The electrical cabinet under a lab sorting table needs a door. Behind it are 230 V breakers, a power supply and two controllers, so it may only open with a tool, and it will be opened a few times a year.

Take the middle of the opening as datum. The opening is 370 x 306 mm with 12 mm corners, in a flat steel front of 426 x 366 mm. Four M4 nuts are pressed into that front at the corners of a 396 x 332 mm rectangle. An earth stud will be welded to the door's inner face, so the material has to take a weld. The table's deck shelters the cabinet from above, but hands and cloths may be wet. A frame rail crosses 175 mm in front of the opening's lower edge. Six a year.

With only a few openings a year and little room to swing, a plate that lifts off is simpler than hinges and a lock, and its four screws are the tool-only closure that 230 V asks for.

I cut it from 2 mm DC01 steel by laser. The earth stud welds to it easily, and powder coating afterwards protects it from wet hands. It stays flat, because four screws hold it against a flat front.

At 420 x 356 mm it overlaps the opening by 25 mm on every side and stays 3 to 5 mm inside the edge of the front. The four 4.5 mm holes sit 12 mm from the door's edges, over the nuts, and leave 0.5 mm for alignment. The corners are rounded to 6 mm, so that the loose plate doesn't scratch hands.

There is no gasket: this closes out fingers and drips, not a jet of water.

The part in build123d (millimetres):

```python
"""Cabinet door."""

from build123d import *

CABINET_T = 2
DOOR = (420, 356)
DOOR_SCREWS = (396, 332)
DOWN = (Align.CENTER, Align.CENTER, Align.MAX)
Z = Vector(0, 0, 1)


def corners(w, h, y=0):
    return [(i * w / 2, y + j * h / 2) for i in (-1, 1) for j in (-1, 1)]


def above(z):
    return Plane.XY.offset(z)


def bore(face, d, depth, at=((0, 0),), lead=0):
    """Holes into a face, with a lead-in chamfer if asked."""
    with Locations(face), Locations(*at):
        Cylinder(d / 2, depth, align=DOWN, mode=Mode.SUBTRACT)
        if lead:
            Cone(d / 2, d / 2 + lead, lead, align=DOWN, mode=Mode.SUBTRACT)


def outline(points, radius=0):
    with BuildSketch(mode=Mode.PRIVATE) as shape:
        Polygon(*points, align=None)
        if radius:
            fillet(shape.vertices(), radius)
    return shape.sketch


def oblong(w, h, radius=0, at=(0, 0)):
    return outline([(at[0] + i * w / 2, at[1] + j * h / 2) for i, j in ((-1, -1), (1, -1), (1, 1), (-1, 1))], radius)


shape = oblong(*DOOR, 6)
t = CABINET_T
holes = [(4.5, corners(*DOOR_SCREWS))]

with BuildPart() as piece:
    extrude(shape, t, dir=Z)
    for d, at in holes:
        bore(above(t), d, t, at)

result = piece.part
```
